Two of these blades form a 508 mm drone propeller that turns clockwise seen from above, at 4,400 rpm in hover and up to 6,000 rpm, where each blade lifts about 27 N. Each pivots on a fixed 10 mm steel sleeve whose axis stands 25 mm from the shaft, in a fork that leaves 4.5 mm of height between 16 mm shims, the lower of which rests on a wave washer and can yield by 0.6 mm, and it must swing 94° either way for packing and pull itself straight when spinning. The design pitch is 180 mm per turn; 900 blades a year work outdoors in rain and sun.

Spin, more than lift, loads the root. A blade of about 30 g with its centre 111 mm from the shaft pulls 0.030 × 0.111 × 628² = 1.3 kN at 6,000 rpm.

The eye is therefore 28 mm wide and 4.5 mm thick round a 10.2 mm hole. That leaves 80 mm² and 16 MPa on average. The peak at the hole's edge is estimated at 51 MPa, so fatigue life is still to be tested.

Glass-filled PA6 moulds the twisted shape in one shot, and 900 a year justify a small tool. Seen from above, the blade widens to 46 mm about a third of the way out and narrows to 9 mm at the tip. The blade angle falls from 19° to 6.5°, which keeps the pitch near 180 mm over the working span. Thickness tapers to 1.2 mm.

The gate sits on a small flat at the eye's inner end, where trimming doesn't touch the aerofoil.

The part in build123d (millimetres):

```python
"""Clockwise blade. Its origin is on the sleeve's axis, 25 mm from the shaft, at half the eye's height; x points to the tip and z up."""

import functools
import math
from build123d import *

PROP_D = 508
BOLT_X = 25
ROOT_T = 4.5
ROOT_W = 28
ROOT_L = 9
SLEEVE_OD = 10
BLADE_L = PROP_D / 2 - BOLT_X
BLADE = [(ROOT_L, ROOT_W / 2, -ROOT_W / 2, 0, ROOT_T, ROOT_T), (19, 13.5, -14.5, 6, 4.4, 3.3), (32, 14.5, -17.5, 15, 4.3, 1.7), (49, 17, -23, 19, 4.2, 1), (71, 19, -27, 17, 3.9, 0.9), (97, 19, -27, 13.5, 3.5, 0.9), (125, 17.5, -24.5, 11, 3.1, 0.9),
         (153, 15, -21, 9, 2.7, 0.9), (179, 12.5, -17.5, 8, 2.3, 0.9), (201, 9.5, -14.5, 7.3, 1.9, 0.9), (217, 6, -12, 6.8, 1.6, 0.9), (BLADE_L, -1, -10, 6.5, 1.2, 0.9)]
CAMBER, GATE_FLAT = 0.04, 0.3
CUT = Mode.SUBTRACT


def blade_line(row, side=0):
    """Points of one section from the leading to the trailing edge: its back (1), its face (-1) or its mean line."""
    _, lead, trail, pitch, thick, edge = row
    chord, points = lead - trail, []
    for t in (0, 0.05, 0.15, 0.3, 0.5, 0.7, 0.87, 1):
        y, belly = lead - t * chord, 2.6 * math.sqrt(t) * (1 - t)
        arch = CAMBER * chord * 4 * t * (1 - t) * (1 - edge / thick)
        points.append((y, y * math.tan(math.radians(pitch)) + arch + side * (edge + (thick - edge) * belly) / 2))
    return points


BLADE_STEPS = [0, 0.1, 0.2, 0.34, 0.52, 0.71, 0.87, 1]  # spacing of those points along each curve


@functools.cache
def make_anticlockwise_blade():
    with BuildPart() as blade:
        for row in BLADE:
            back, face = blade_line(row, 1), blade_line(row, -1)
            with BuildSketch(Plane.YZ.offset(row[0])):
                with BuildLine():
                    add([Edge.make_spline([Vector(p) for p in line], parameters=BLADE_STEPS) for line in (back, face)])
                    Line(back[0], face[0])
                    Line(back[-1], face[-1])
                make_face()
        loft()
        with BuildSketch(Plane.XY.offset(-ROOT_T / 2)):
            Circle(ROOT_W / 2)
            split(bisect_by=Plane.YZ, keep=Keep.BOTTOM)
            Rectangle(ROOT_L, ROOT_W, align=(Align.MIN, Align.CENTER))
            Circle(SLEEVE_OD / 2 + 0.1, mode=CUT)
            split(bisect_by=Plane.YZ.offset(GATE_FLAT - ROOT_W / 2))  # where the gate is cut off
        extrude(amount=ROOT_T)
    return blade.part


with BuildPart() as blade:
    add(mirror(make_anticlockwise_blade(), Plane.XZ, mode=Mode.PRIVATE))

result = blade.part
```
